Each toy mouse wears two ears, so 200,000 are needed a year. They sit on the plush back of its head, where a cat will bite and claw at them.

- Place: 10 mm in front of the arm that carries the mouse, 50° to either side of the top. The body there is about 22 mm across over the plush.
- The plush is 3 mm thick with its pile. The ear's root sinks about 1.2 mm into it.
- The ear is fixed to the plush before the plush goes over the hard core, so the inside is still open to a needle.
- Two eyes stand 7 mm further forward and must stay uncovered.
- The ear must bend under a paw and recover, and hold against a 90 N pull.
- Left and right should not need sorting.

An ear this small has to be soft, keep its shape without a hem, and hold a stitch. Felt 1.5 mm thick does all three, because its cut edge does not fray. A steel-rule die cuts it from a band.

The outline is two arcs joined by straight tangents: a root of 3 mm radius and a lobe of 4.5 mm radius, 5 mm apart. That makes an ear 12.5 mm long and 9 mm wide. The root is about 6 mm across, enough for a short bar tack through the plush's backing. It reaches 3 mm forward of its place, so it stays clear of the eyes.

The shape is symmetrical, so one die serves both sides and nobody sorts them.

The felt is needled polyester on a woven scrim, with a strength of at least 1500 N per 50 mm of width both ways. Plain felt would miss the 90 N pull: that pull puts 10 N/mm² on the root's 6 mm by 1.5 mm, and pressed wool felt tears at about 2 to 4 N/mm², which is only 18 to 36 N here. With the scrim the root carries 180 N, and still 90 N if the tack's needle holes take half its width. The die stands square to the band, so that the ear's length follows the scrim's threads. The strength of the tack in felt is not something I can work out from the shape; the 90 N pull has to be tested on sewn samples.

CAD program (build123d, mm):

```python
"""Mouse ear."""

from math import sqrt
from build123d import *

EAR_T = 1.5  # needled polyester felt on a woven scrim, at least 1500 N per 50 mm both ways
EAR_R = 4.5
EAR_ROOT_R = 3
EAR_L = 5

slope = (EAR_R - EAR_ROOT_R) / EAR_L
root, lobe = ([(x + r * slope, side * r * sqrt(1 - slope ** 2)) for side in (1, -1)] for x, r in ((0, EAR_ROOT_R), (-EAR_L, EAR_R)))
with BuildPart() as ear:
    with BuildSketch():
        with BuildLine():
            ThreePointArc(root[1], (EAR_ROOT_R, 0), root[0])
            Line(root[0], lobe[0])
            ThreePointArc(lobe[0], (-EAR_L - EAR_R, 0), lobe[1])
            Line(lobe[1], root[1])
        make_face()
    extrude(amount=EAR_T)

result = ear.part
```
